An upright vessel separates oil from compressed air, and holds 8 litres of oil. Please design its bottom, for 600 vessels a year.

Heights count from the deck that the vessel stands on.
- Shell: steel tube, 219 mm outside, 5 mm wall. Its lower edge, which the bottom must close, is at 140 mm.
- Drain: a weld socket on the vessel's axis, with a Ø25 mm spigot and a Ø29 mm shoulder. Socket and elbow together reach 54 mm below the bottom, and must clear the deck.
- All the oil has to run to the drain.
- Pressure: 16 bar in service, 24 bar on test.
- Temperature: up to 95 °C.

Height decides the shape. A hemisphere on this tube would leave only 30 mm above the deck, and the drain needs 54 mm. A flat plate would fit, but would have to be much thicker. I take a 2:1 dished head, pressed from 5 mm P355. With its skirt it is 70 mm deep, which leaves about 16 mm under the drain elbow.

The 15 mm straight skirt has the same diameter and wall as the tube, so the two butt together evenly for welding. It also keeps the weld out of the curved knuckle.

The crown has an outside radius of 195 mm. On test it sees 2.4 × 192.5 / (2 × 5) = 46 MPa. At the edge of the drain hole this can double to 92 MPa, even without counting the welded socket as support, and the steel yields at about 355 MPa.

The hole is 25.5 mm, 0.5 mm more than the spigot. It lies at the lowest point, so the oil drains completely.

CAD program (OpenSCAD, mm):

```openscad
// Vessel head, drawn upside down: its rim lies on z = 0 and its crown points up.
// In the vessel the rim is 140 mm above the deck and the crown points down.

$fn = 192;

KNUCKLE = 0.34;  // of the radius, in the 2:1 heads
SPIGOT = 25;  // of the G1/2 weld socket
SOCKET_HOLE = SPIGOT + 0.5;
VESSEL_R = 109.5;
VESSEL_WALL = 5;
VESSEL_SKIRT = 15;
ARC_STEPS = 32;

r = VESSEL_R;
wall = VESSEL_WALL;
skirt = VESSEL_SKIRT;
hole = SOCKET_HOLE;

function arc(centre, radius, first, last) =
    [for (i = [0 : ARC_STEPS])
        let (a = first + (last - first) * i / ARC_STEPS)
        centre + radius * [cos(a), sin(a)]];

function reversed(points) = [for (i = [len(points) - 1 : -1 : 0]) points[i]];

// The knuckle and the crown of a 2:1 head, inset from its outside, from the skirt up to the axis.
function head_skin(r, skirt, inset) =
    let (
        knuckle = KNUCKLE * r,
        crown = (pow(r - knuckle, 2) + pow(r, 2) / 4 - pow(knuckle, 2)) / (r - 2 * knuckle),
        meet = atan2(crown - r / 2, r - knuckle),
        knuckle_arc = arc([r - knuckle, skirt], knuckle - inset, 0, meet),
        crown_arc = arc([0, skirt + r / 2 - crown], crown - inset, meet, 90)
    )
    concat(knuckle_arc, [for (i = [1 : ARC_STEPS]) crown_arc[i]]);

difference() {
    rotate_extrude()
        polygon(concat(
            [[r - wall, 0], [r, 0]],
            head_skin(r, skirt, 0),
            reversed(head_skin(r, skirt, wall))
        ));
    cylinder(d = hole, h = r);
}
```
